A robot's forearm holds three shafts, one inside the other. The middle one, this part, takes wrist power from a belt pulley at the rear to a plug-in stub at the front.

Positions along the axis, from the elbow axis, forward positive:

- Pulley: 25 mm bore, −222 to −199, with a low key 5 × 3 × 12 centred at −209.
- Sealed ball bearing 25 × 37 × 7 at −199 to −192. It locates the shaft lengthwise.
- Stub: involute teeth, 46 of module 0.5, from 204 to 218; then a round pilot of 24.96 mm from 228 onward.
- The stub must plug in blind, and float lengthwise.
- A 16 mm shaft turns inside; a tube with a 34 mm bore turns outside. Neither may touch.
- Peak torque 12.5 N m, up to 3,300 rpm, reversing.

800 a year.

Sixteen inside and 34 outside leave a 9 mm ring of space. With 1 mm of air on both sides the part becomes an 18/32 mm tube, turned from drawn C45 and blackened.

At the rear it steps down to 25 mm for pulley and bearing, and the step at −192 is the bearing's shoulder. The wall there is 3.5 mm. A low key needs a keyway only 1.9 mm deep, which leaves 1.6 mm beneath it. Even if the tube were that thin all round, the peak shear would be 12,500 / 899 mm³ = 14 MPa.

At the full 32 mm that shoulder would be too high. With its edge broken its face would be 31 mm across, but the inner ring ends near 28.5 mm, and beyond that the shoulder could rub on the seal. So the first 1 mm ahead of −192 is turned down to 28 mm. With its own edge broken it bears on the ring out to 27 mm, and the 32 mm tube starts 1 mm clear of the bearing.

The front is bored to 25 mm, save for a length of 14 mm that is bored to 22 mm and broached. Behind the teeth lie 4 mm of room for the broach's chips. Ahead of them the plain bore takes the stub's pilot over 5.5 mm, so the pilot centres the tube and the teeth only turn it. A wide 2 mm lead-in at the mouth, at 236, guides the stub into the bore when it can't be seen. The lead-in can't guide it into the teeth: they meet while the pilot is still 6 mm outside the mouth, so the stub's 24 mm tip can lie 0.5 mm off centre and would catch on square ends. So the teeth have a 45° chamfer from 25 down to 22 mm at their front end, at 218. It centres the tip, and a turn of less than 8°, one tooth pitch, then lets the teeth in. They keep their full depth over 12.5 mm. The stub ends 4 mm before the bore's step, so the tube can float there.

The model, in CadQuery:

```python
"""A5 drive tube."""

import math
import cadquery as cq

PRESS = 0.01
EDGE = 0.5
BEARING = {"6805": (25, 37, 7)}
KEY_WIDTH, KEY_HEIGHT, KEY_LENGTH, KEY_DEPTH = 5, 3, 12, 1.9  # a low key of DIN 6885-3 that spares the tubes' walls; their hubs are ordered with this keyway
A5_BEARINGS_X = (-199, 491)
MODULE, TEETH, PILOT, LEAD, COUPLING_START = 0.5, 46, 25, 2, 204
TEETH_L = 14
RUN_OUT = 10
PILOT_L = 8
CHIP_ROOM = 4

START = -222
KEY_Z = -209
SEAT_D, STEP_D, TUBE_D, BORE_D = 25 + PRESS, 28, 32, 18


def polar(r, angle):
    return r * math.cos(math.radians(angle)), r * math.sin(math.radians(angle))


def spun(*points):
    """A solid of revolution about z through (radius, z) points."""
    return cq.Workplane("XZ").polyline(points).close().revolve(360, (0, 0, 0), (0, 1, 0))


def broached(teeth, module, start, length, backlash=0, addendum=1.25, dedendum=1):
    """Involute spur teeth of 20 degrees, one of them centred on x."""
    pitch, pressure = module * teeth / 2, math.radians(20)
    base, tip, root = pitch * math.cos(pressure), pitch + addendum * module, pitch - dedendum * module

    def half_angle(r):
        roll = math.acos(min(base / r, 1))
        return math.degrees((math.pi * module / 2 - backlash) / (2 * pitch) + math.tan(pressure) - pressure - math.tan(roll) + roll)

    middle = (root + tip) / 2
    at_root, at_middle, at_tip = half_angle(root), half_angle(middle), half_angle(tip)
    outline = cq.Workplane("XY", origin=(0, 0, start)).moveTo(*polar(root, -at_root))
    for k in range(teeth):
        a = k * 360 / teeth
        outline = (
            outline
            .threePointArc(polar(middle, a - at_middle), polar(tip, a - at_tip))
            .threePointArc(polar(tip, a), polar(tip, a + at_tip))
            .threePointArc(polar(middle, a + at_middle), polar(root, a + at_root))
            .threePointArc(polar(root, a + 180 / teeth), polar(root, a + 360 / teeth - at_root))
        )
    return outline.close().extrude(length)


r, floor = PILOT / 2, COUPLING_START - CHIP_ROOM
teeth_end = COUPLING_START + TEETH_L
mouth = teeth_end + RUN_OUT + PILOT_L

# The short step of 28 bears on the bearing's inner ring and keeps the tube off its seal
seat_end = A5_BEARINGS_X[0] + BEARING["6805"][2]
step_end = seat_end + 1
shaft = spun(
    (BORE_D / 2 + EDGE, START),
    (SEAT_D / 2 - EDGE, START),
    (SEAT_D / 2, START + EDGE),
    (SEAT_D / 2, seat_end),
    (STEP_D / 2 - EDGE, seat_end),
    (STEP_D / 2, seat_end + EDGE),
    (STEP_D / 2, step_end),
    (TUBE_D / 2 - EDGE, step_end),
    (TUBE_D / 2, step_end + EDGE),
    (TUBE_D / 2, mouth - EDGE),
    (TUBE_D / 2 - EDGE, mouth),
    (BORE_D / 2, mouth),
    (BORE_D / 2, START + EDGE),
)

keyway = (
    cq.Workplane("YZ", origin=(SEAT_D / 2 - KEY_DEPTH, 0, KEY_Z))
    .slot2D(KEY_LENGTH, KEY_WIDTH, 90)
    .extrude(KEY_HEIGHT)
)
shaft = shaft.cut(keyway)

# The pilot's bore ends in a cone of 45 degrees, which chamfers the teeth and centres the stub's tip
shaft = shaft.cut(spun((0, teeth_end - r), (r, teeth_end), (r, mouth - LEAD), (r + LEAD, mouth), (0, mouth)))
shaft = shaft.cut(cq.Workplane("XY", origin=(0, 0, floor)).circle(r).extrude(CHIP_ROOM))
shaft = shaft.cut(broached(TEETH, MODULE, COUPLING_START, TEETH_L))

result = shaft
```
